Two of these cross members join the deck of a tracked sprayer to its track frames. From the machine's centreline, each side has a 40 mm square post standing on the member at 245 mm, an inner track plate at 286 to 291 mm that it may pass through, and the inner face of the outer plate at 429 mm; a 16 mm threaded boss must stand upright through it at 150 mm to carry a tray below and a cable clip above. The worst load is 3.9 kN down each post, with the ground pushing up at 360 mm, in mud and wet; road wheels of 160 mm diameter turn with their axes 105 mm before and behind its axis and 80 mm below, and 600 are needed a year.

Between the posts the bending moment is constant: 3.9 kN × (360 − 245) mm = 449 N m. The weakest section is at the bosses, where the top and bottom walls are cut. A 60 × 60 × 3 tube keeps a modulus of about 9 cm³ there, so the stress is 50 MPa. S355 leaves room for jolts and for twisting when one track climbs.

The wheels limit the size. With its rounded corners the tube clears them by 12 mm, which mud will partly fill.

I saw it to 858 mm, so that it passes through both inner plates and butts against the outer ones. Each track frame is then held at two plates, 138 mm apart, and can't fold inward. The boss holes go through both walls and are countersunk, so the welds can be dressed flush for the tray.

The model, in CadQuery:

```python
"""Beam. Z runs along it from its right end, so the machine's centreline is at z = 429; x points up, and the boss holes run along x."""

import cadquery as cq

CRUSH_D = 16
CRUSH_SINK = 18
BEAM = 60
BEAM_WALL = 3
TRACK_Y = 360
PLATE_T, PLATE_OUT = 5, 74  # side plates: thickness, outer face from the track's middle
PLATE_IN = PLATE_OUT - PLATE_T
TRAY_BOLT_Y = 150


def box_tube(w, h, wall, length):
    """Box tube along Z from z = 0."""
    bore = (
        cq.Workplane("XY")
        .rect(w - 2 * wall, h - 2 * wall)
        .extrude(length)
        .edges("|Z")
        .fillet(wall)
    )
    return cq.Workplane("XY").rect(w, h).extrude(length).edges("|Z").fillet(2 * wall).cut(bore)


BEAM_HALF = TRACK_Y + PLATE_IN
BEAM_HOLES = [BEAM_HALF + s * TRAY_BOLT_Y for s in (-1, 1)]
side = BEAM
wall = BEAM_WALL
length = 2 * BEAM_HALF
cross_holes = BEAM_HOLES

tube = box_tube(side, side, wall, length)
for s in (-1, 1):
    face = cq.Plane(origin=(s * side / 2, 0, 0), xDir=(0, 0, 1), normal=(s, 0, 0))
    tube = (
        tube.copyWorkplane(cq.Workplane(face))
        .pushPoints([(z, 0) for z in cross_holes])
        .cskHole(CRUSH_D, CRUSH_SINK, 90, depth=side / 2)
    )

result = tube
```
